This link is the strut that locks a pair of pliers. It carries 9.2 kN in compression.

Datum: the jaw pivot, x rearward, y up, tool locked. Its front turns on a 6.5 mm pin at (24.3, -21.2), between cheeks 7 mm apart. Its rear end centres on (89, 5.2) in the fixed handle. There it bears on a flat screw tip at x = 94.5 and under a rounded spine at about y = 10.7, and must slide back 28.5 mm with the screw. It hangs out through a 4.6 mm slot and must not drop through; the cavity above the slot is 11 mm wide.

A release lever pivots at (83.5, -21). Its nose supports the link at y = -24.4 as the locking stop, then lifts it: first with high force, then with more travel. On opening, the moving handle swings 58° and its web, about 9.5 mm from the pin, must meet the link. 200,000 a year.

The slot decides the thickness: 4 mm sheet leaves 0.3 mm a side. The link is stamped from 16MnCr5 and case-hardened, because its round tail presses on the screw along a line only 4 mm long.

The tail has a 5.5 mm radius, so it can rock against tip and spine. The weakest section is its neck, 11 mm deep. Direct stress there is 9,200 / 44 = 209 MPa. The force runs 2.9 mm off centre and adds about 330 MPa in bending.

A lug on the lower edge lands on the lever's nose. Its 65 mm arc makes the contact roll forward from 13 to 32 mm ahead of the lever's pivot, which turns force into travel. The front heel meets the handle's web to end the opening.

Three half-sheared bosses come free with the stamping. A 5.2 mm peg, 2.4 mm high, keeps the tail above the slot. Two 1.4 mm pips, one on each face, centre the link between the cheeks with 0.2 mm of play.

CAD program (FreeCAD, mm):

```python
"""Toggle link."""

import math
import FreeCAD as App
import Part
from FreeCAD import Vector

C = (24.3, -21.2)  # toggle link in the moving handle
P = (89, 5.2)  # middle of the link's tail
HOLE = 6.7
LINK_T, TAIL_R, TAIL_ANGLE = 4, 5.5, 29
LUG_Y, LUG_R = -24.4, 65  # the lever's nose rolls forward along this arc: much force at first, much lift at the end
PEG_D, PEG_H = 5.2, 2.4  # keeps the tail above the lips and on the screw's tip
PIP_D, PIP_H = 4, 1.4  # one on each face, to centre the link between the cheeks at C
HALF_SHEARS = [(P, PEG_D, PEG_H), ((16.15, -20.4), PIP_D, -PIP_H), ((32.5, -21.5), PIP_D, PIP_H)]
TAIL_PLACE = App.Placement(Vector(*P, 0), App.Rotation(Vector(0, 0, 1), TAIL_ANGLE))
TAIL = [(*tuple(TAIL_PLACE.multVec(Vector(x, y, 0)))[:2], r)
        for x, y, r in [(-26, TAIL_R, 40), (TAIL_R, TAIL_R, TAIL_R - 0.02), (TAIL_R, -TAIL_R, TAIL_R - 0.02), (-24.5, -TAIL_R, 3)]]
LINK = [(11.3, -24.3, 4.8), (11.3, -15.9, 4.8), (23, -15.1, 20), (44, -8.3, 60), *TAIL,
        (73.3, LUG_Y, 2.5), (60.5, LUG_Y, LUG_R), (47, -20.4, 6), (35.5, -26.6, 6), (24, -27.6, 20)]


def outline(corners, z):
    """Closed polyline through the corners (x, y, radius) at height z, each rounded to its radius."""
    points = [Vector(x, y, z) for x, y, _ in corners]
    arcs = []
    for i, (_, _, r) in enumerate(corners):
        p = points[i]
        u = (points[i - 1] - p).normalize()
        v = (points[(i + 1) % len(points)] - p).normalize()
        half = u.getAngle(v) / 2
        start = p + u * (r / math.tan(half))
        middle = p + (u + v).normalize() * (r / math.sin(half) - r)
        end = p + v * (r / math.tan(half))
        arcs.append((start, middle, end))
    edges = []
    for i, (start, middle, end) in enumerate(arcs):
        edges.append(Part.LineSegment(arcs[i - 1][2], start).toShape())
        edges.append(Part.Arc(start, middle, end).toShape())
    return Part.Wire(edges)


link = Part.Face(outline(LINK, -LINK_T / 2)).extrude(Vector(0, 0, LINK_T))
link = link.cut(Part.makeCylinder(HOLE / 2, LINK_T + 2, Vector(*C, -LINK_T / 2 - 1)))
for place, d, high in HALF_SHEARS:
    face = math.copysign(LINK_T / 2, high)
    direction = Vector(0, 0, math.copysign(1, high))
    peg = Part.makeCylinder(d / 2, abs(high), Vector(*place, face), direction)
    recess = Part.makeCylinder(d / 2, abs(high), Vector(*place, -face), direction)
    link = link.fuse(peg).cut(recess)

result = link
Part.show(result)
```
